The joints of a robot's lift linkage turn on pins that are screwed into plate from one side. Design that pin.

- Plate: 15.88 mm thick, with a 12 H7 seat 7 mm deep from its face. The rest may be tapped
- Nothing may stand out behind the plate, where other links move
- On the pin, measured out from the plate's face: bush flange 1 mm, eye 12.4, washer 1.2 (18 mm outside). End play 0.4 to 0.8 mm
- The plain bush in the eye has a 12 mm bore and turns on the pin through up to 74°
- In some joints the head enters a 20 mm counterbore
- A skirt hangs 30 mm out from the plate's face. In some joints the head passes a tray instead, whose edge is only 25 mm out
- Load: up to 2.3 kN across the pin, 7.2 mm out from the face
- Tightened from the head's end with a common key
- Quantity: 12 in each robot, 3,600 a year

A stock 12 mm shoulder screw has an M10 thread 16 mm long. Behind a 7 mm seat it would stick out of this plate by 7 mm. So the screw is made specially, with an M8 thread that ends 8.5 mm below the shoulder, just inside the plate.

So short a thread shouldn't carry bending. The shoulder therefore runs 7 mm into the seat and stands 15.2 out, 22.2 in all, which gives 0.6 mm of end play. At the plate's face the load bends it by 2.3 × 7.2 = 16.6 N m, or about 98 MPa. The thread only holds it in.

It is turned from 42CrMo4 bar, hardened, and ground on the shoulder to 11.97, as the bush runs there. At 3,600 a year turning needs no heading dies.

A neck 6.4 wide and 2 long gives the thread its run-out. The head is 18 × 8: it covers the washer, enters the counterbore and ends 23.2 mm from the plate, 1.8 mm short of the tray. Its 6 mm hexagon socket is broached over a drilled hole that takes the chips.

The model, in FreeCAD:

```python
"""Shoulder screw, head up. The shoulder's foot is on z = 0, and the plate's face at z = 7. Its thread is shorter than a stock one's, as other links pass close behind the plate."""

import math

import FreeCAD as App
import Part
from FreeCAD import Vector

EYE_PIN = 12
EYE_SHOULDER = 15.2
EYE_HEAD = (18, 8)
SHORT_THREAD, SHORT_THREAD_L, SHORT_SUNK = 8, 8.5, 7  # within the plate of the lift levers and links
EYE_FIT = EYE_PIN - 0.03
SHORT_RELIEF = (6.4, 2)
EYE_KEY = (6, 4.5)
UP, DOWN = Vector(0, 0, 1), Vector(0, 0, -1)


def turned(profile):
    """Revolves the profile [(diameter, height), ...] about the Z axis."""
    points = [Vector(d / 2, 0, h) for d, h in profile]
    face = Part.Face(Part.makePolygon(points + points[:1]))
    return face.revolve(Vector(0, 0, 0), UP, 360)


def shoulder_and_head(length):
    """A shoulder screw's profile from the shoulder's foot, on z = 0, to the middle of its head."""
    d, top = EYE_HEAD[0], length + EYE_HEAD[1]
    return [(EYE_FIT - 0.6, 0), (EYE_FIT, 0.3), (EYE_FIT, length), (d, length), (d, top - 0.6), (d - 1.2, top), (0, top)]


def hexagon_socket(across_flats, top, depth):
    r = across_flats / 2 / math.cos(math.radians(30))
    corners = [Vector(r * math.cos(math.radians(a)), r * math.sin(math.radians(a)), top) for a in range(0, 360, 60)]
    return Part.Face(Part.makePolygon(corners + corners[:1])).extrude(DOWN * depth)


(neck, relief), (key, depth), top = SHORT_RELIEF, EYE_KEY, EYE_SHOULDER + SHORT_SUNK + EYE_HEAD[1]
screw = turned([(0, -SHORT_THREAD_L), (SHORT_THREAD - 1.4, -SHORT_THREAD_L), (SHORT_THREAD, 0.7 - SHORT_THREAD_L), (SHORT_THREAD, -relief), (neck, -relief), (neck, 0),
                *shoulder_and_head(EYE_SHOULDER + SHORT_SUNK)])
screw = screw.cut(Part.makeCylinder(key / 2, depth + 1, Vector(0, 0, top), DOWN))  # room for the broach's chips
screw = screw.cut(hexagon_socket(key + 0.1, top, depth))

result = screw
Part.show(result)
```
